- Purpose: hang a camera gimbal from four rubber dampers under a drone's sensor bracket.
- Datum: the gimbal's vertical axis at the bracket's underside; z up.
- Dampers: at y ±50, x ±25. Their lower faces are at z −22, 14 across, each with an M3 thread from below.
- Gimbal motor: 30 across, hanging down, its top face at z −8. It has two M2.5 threads at x ±8 and a 5 mm hollow shaft, from which two 1.8 mm leads rise.
- Nothing may touch the bracket as the dampers flex, nor the four M3 screw heads under it, 1.65 mm high, at x ±14, y ±18.
- The gimbal weighs 0.45 kg; allow three times its weight.
- Outdoors. 100 a year.

The motor's seat is 14 mm higher than the dampers' lower faces, so a flat plate cannot join them. One sheet of 2 mm 5052-H32, cut by laser and cranked by four bends, does it without a tool. This alloy bends at an inside radius of one thickness.

The middle is 64 mm wide and lies on the motor's top face. Its own top is 6 mm below the bracket, which leaves room for screw heads and sway. The wings drop 16 mm and lie under the dampers.

The middle of each wing is cut away, so each damper has its own strip, 14 mm wide. Three times the weight is 13 N, or 3.3 N per damper. At 34 mm from the middle part that bends the strip with 12 MPa.

The damper holes are 3.4 mm, the motor's 2.9 mm, and a 6 mm hole in the centre passes the leads.

The model, in build123d:

```python
"""Gimbal plate."""

from functools import cache
from build123d import *

X = Vector(1, 0, 0)
Z = Vector(0, 0, 1)
SIDES = (-1, 1)
CLEAR = {2.5: 2.9, 3: 3.4, 4: 4.5, 5: 5.3}
GIMBAL_PLATE_T = 2
GIMBAL_SCREW = 8
DAMPERS = [(a * 50, b * 25) for a in SIDES for b in SIDES]
GIMBAL_PLATE_PATH = [(-58, -15), (-39, -15), (-21, 1), (21, 1), (39, -15), (58, -15)]


def rod(at, way, d, length, mode=Mode.ADD):
    add(Solid.make_cylinder(d / 2, length, Plane(at, z_dir=way)), mode=mode)


def drill(at, way, d, depth, lead=0):
    rod(at, way, d, depth, Mode.SUBTRACT)
    if lead:
        add(Solid.make_cone(d / 2 + lead, d / 2, lead, Plane(at, z_dir=way)), mode=Mode.SUBTRACT)


def outline(*corners):
    """A polygon; a third number rounds that corner."""
    with BuildSketch() as sketch:
        area = sum(a[0] * b[1] - a[1] * b[0] for a, b in zip(corners, corners[1:] + corners[:1]))
        Polygon(*[c[:2] for c in (corners if area > 0 else corners[::-1])], align=None)
        for radius in sorted({c[2] for c in corners if len(c) == 3}):
            spots = [Vector(c[:2]) for c in corners if c[2:] == (radius,)]
            fillet([v for v in sketch.vertices() if v.center() in spots], radius)
    return sketch.sketch


def rounded(width, height, radius, *centres):
    with BuildSketch() as sketch:
        with Locations(*(centres or [(0, 0)])):
            RectangleRounded(width, height, radius)
    return sketch.sketch


def along_x(sketch, x0, x1, mode=Mode.ADD):
    """Extrudes a sketch drawn in (y, z)."""
    extrude(Plane.YZ.offset(x0) * sketch, x1 - x0, dir=X, mode=mode)


def along_z(sketch, z0, z1, mode=Mode.ADD):
    extrude(Plane.XY.offset(z0) * sketch, z1 - z0, dir=Z, mode=mode)


def bent_strip(path, thickness):
    """The section of a sheet bent along a middle line, with an inside radius of one thickness."""
    runs = [(Vector(b) - Vector(a)).normalized() for a, b in zip(path, path[1:])]
    edges = []
    for side in SIDES:
        edge = []
        for p, before, after in zip(path, runs[:1] + runs, runs + runs[-1:]):
            q = Vector(p) + Z.cross(before + after) * (side * thickness / 2 / (1 + before.dot(after)))
            bend = before.cross(after).Z * side
            edge.append((q.X, q.Y) if abs(bend) < 1e-9 else (q.X, q.Y, thickness if bend > 0 else 2 * thickness))
        edges += edge[::side]
    return outline(*edges)


@cache
def make_gimbal_plate():
    """Its wings run along Y. z = 0 is the motor's top face, 8 mm below the bracket's underside."""
    with BuildPart() as piece:
        along_x(bent_strip(GIMBAL_PLATE_PATH, GIMBAL_PLATE_T), -32, 32)
        along_z(rounded(36, 88, 2, (0, -60), (0, 60)), -20, 5, Mode.SUBTRACT)
        for y, x in DAMPERS:
            drill((x, y, -20), Z, CLEAR[3], 10)
        for s in SIDES:
            drill((s * GIMBAL_SCREW, 0), Z, CLEAR[2.5], GIMBAL_PLATE_T)
        drill((0, 0), Z, 6, GIMBAL_PLATE_T)
    return piece.part


result = make_gimbal_plate()
```
